A stacker crane carries its control cabinet above the base on two cross bearers. Design the bearer.

- Datum: the bearer's middle, at the level of the cabinet's underside.
- Below: two upright steel plates, 12 mm thick, cross under it. They stand from 150 to 162 mm either side of the middle, with their top edges 60 mm below the datum.
- Above: the cabinet's 3 mm floor has a 13.5 mm hole for M12 at 350 mm either side. The fitter reaches these only from inside the cabinet.
- Load: the cabinet weighs about 200 kg. When the crane runs into its end buffer, each hole's place is pressed down with up to 2.7 kN or pulled up with 1.7 kN.
- Room: the cabinet is 930 mm wide; stay under it.
- Indoors, dry.
- 80 a year.

The bolt places overhang the upright plates by 350 − 162 = 188 mm, so the bearer is a short cantilever at each end. At 2.7 kN that is 0.51 kNm.

I take solid S355 flat, 80 × 60 mm, sawn to 800 mm. The 60 mm height just fills the gap, so no packing is needed. The stress is 0.51 kNm / 48,000 mm³ = 11 MPa. A thin tube would also carry this, but has no depth for a thread.

Two M12 holes are tapped 22 mm deep from the top. They are blind, and one person can drive the bolts from inside the cabinet with nobody holding a nut below. The ends run 50 mm past the bolts and stay under the cabinet. The bearer is welded across both plates' top edges. Sawing, two tapped holes, welding and paint are all the work it needs.

The part in OpenSCAD (millimetres):

```openscad
// Cabinet bearer.
//
// Z runs along the bearer and Y points down. The origin is the middle of the bar, 30 below the cabinet's underside.

$fn = 96;

BEARER_W = 80;
BEARER_H = 60;
CABINET_BEARER_Y = [-400, 400];
CABINET_BOLT_Y = [-350, 350];
eps = 0.01;

module block(x0, x1, y0, y1, z0, z1) {
    translate([x0, y0, z0])
        cube([x1 - x0, y1 - y0, z1 - z0]);
}

// Drills along +Y from a mouth on the face.
module drill(d, depth, mouths) {
    for (mouth = mouths)
        translate(mouth)
            rotate([-90, 0, 0])
                translate([0, 0, -eps])
                    cylinder(d = d, h = depth + eps);
}

module bearer(span, bolts) {
    difference() {
        block(-BEARER_W / 2, BEARER_W / 2, -BEARER_H / 2, BEARER_H / 2, span[0], span[1]);
        drill(12, 22, [for (z = bolts) [0, -BEARER_H / 2, z]]);
    }
}

bearer(CABINET_BEARER_Y, CABINET_BOLT_Y);
```
